Running loose on a fixed 2 mm steel pin, this double gear takes drive from a 15-tooth acetal pinion (module 0.5, shift 0.2, 6.0 to 8.7 mm above the gearbox's inner face) and passes it to a 27-tooth acetal gear (module 0.6, shift 0.35, 9.0 to 11.9 mm). Both mates turn on one axis 11.25 mm away, and the two steps must reduce 2 to 1 and 3 to 1. Along the pin there is room from 6.2 mm, where another gear turns, to a fixed pad at 12.3 mm. The outgoing mesh carries 9.6 N rated and 18.5 N peak, greased and indoors; 12,000 gears a year.

The ratios fix the teeth: a wheel of 30 and a pinion of 9. Both mates are acetal, so I mould this one in nylon PA6; unlike plastics wear less on each other.

Nine teeth would be undercut at standard proportions, so the pinion is shifted by 0.6 module. Its root is 4.2 mm across and leaves 1 mm of wall round the 2.12 mm bore. At 18.5 N on 2.9 mm of mesh, with a form factor of 0.35, the teeth see 30 MPa at peak.

The gear is 5.9 mm high, which leaves 0.1 mm at each end. A hub 0.3 mm high keeps the wheel's web off the gear below. The mould's gate sits in a dimple 0.5 mm deep in that web, so its stub touches no running face.

CAD program (CadQuery, mm):

```python
"""Third gear. Z = 0 is the hub's lower end, 6.3 mm above the gearbox's inner face."""

import math
import cadquery as cq

LEAD_IN = 0.3
PIN_D = 2
PIN_PLAY = 0.12
THRUST_D = 4.4


class Teeth:
    def __init__(self, module, count, shift, addendum, dedendum):
        self.module, self.count, self.shift = module, count, shift
        self.addendum, self.dedendum = addendum, dedendum


class Gear:
    def __init__(self, hub_d, hub_h, wheel, wheel_h, pinion, pinion_h, phase):
        self.hub_d, self.hub_h = hub_d, hub_h
        self.wheel, self.wheel_h = wheel, wheel_h
        self.pinion, self.pinion_h = pinion, pinion_h
        self.phase = phase


PRESSURE_ANGLE = 20
BACKLASH, ROOT_ROUND = 0.2, 0.25  # in modules
THIRD = Gear(THRUST_D, 0.3, Teeth(0.5, 30, -0.15, 1.05, 1.3), 1.9, Teeth(0.6, 9, 0.6, 0.8, 1.6), 3.7, 0)
DIMPLE_DS, DIMPLE_H = (2.2, 1.8), 0.5  # the gate's pip lies sunk in the underside of each wheel's web, clear of all running faces


def polar(radius, angle):
    return radius * math.cos(angle), radius * math.sin(angle)


def lead_in(diameter):
    """Chamfers the mouth of a bore that runs up from the origin."""
    return cq.Solid.makeCone(diameter / 2 + LEAD_IN, diameter / 2 - LEAD_IN, 2 * LEAD_IN)


def root_radius(teeth):
    return teeth.module * (teeth.count / 2 + teeth.shift - teeth.dedendum)


def tip_radius(teeth):
    return teeth.module * (teeth.count / 2 + teeth.shift + teeth.addendum)


def dimple_x(gear):
    """A compound gear's gate lies midway between its hub and its wheel's teeth."""
    return (gear.hub_d / 2 + root_radius(gear.wheel)) / 2


def gear_outline(teeth, z, phase=0.0):
    """Involute teeth; the first stands on +X, turned by phase pitches."""
    module, count, shift = teeth.module, teeth.count, teeth.shift
    alpha, pitch_r = math.radians(PRESSURE_ANGLE), module * count / 2
    base_r, tip_r, root_r = pitch_r * math.cos(alpha), tip_radius(teeth), root_radius(teeth)

    def half_angle(r):
        roll = math.acos(min(base_r / r, 1))
        return (math.pi / 2 + 2 * shift * math.tan(alpha) - BACKLASH / 2) / count + math.tan(alpha) - alpha - math.tan(roll) + roll

    foot_r = root_r + ROOT_ROUND * module
    radii = [foot_r + (tip_r - foot_r) * k / 5 for k in range(6)]
    step = 2 * math.pi / count
    outline = cq.Workplane("XY", origin=(0, 0, z)).moveTo(*polar(foot_r, phase * step - half_angle(foot_r)))
    for k in range(count):
        mid = (k + phase) * step
        rising, falling = ([polar(r, mid + side * half_angle(r)) for r in radii] for side in (-1, 1))
        outline = (
            outline.spline(rising[1:], includeCurrent=True)
            .threePointArc(polar(tip_r, mid), falling[-1])
            .spline(falling[-2::-1], includeCurrent=True)
            .threePointArc(polar(root_r, mid + step / 2), polar(foot_r, mid + step - half_angle(foot_r)))
        )
    return outline.close()


gear = THIRD

body = (
    cq.Workplane("XY")
    .circle(gear.hub_d / 2)
    .extrude(gear.hub_h)
    .union(gear_outline(gear.wheel, gear.hub_h, gear.phase).extrude(gear.wheel_h))
    .union(gear_outline(gear.pinion, gear.hub_h + gear.wheel_h, gear.phase).extrude(gear.pinion_h))
    .faces("<Z")
    .workplane(origin=(0, 0, 0))
    .hole(PIN_D + PIN_PLAY)
    .cut(lead_in(PIN_D))
    .cut(cq.Solid.makeCone(*(d / 2 for d in DIMPLE_DS), DIMPLE_H, pnt=cq.Vector(dimple_x(gear), 0, gear.hub_h)))
)

result = body
```
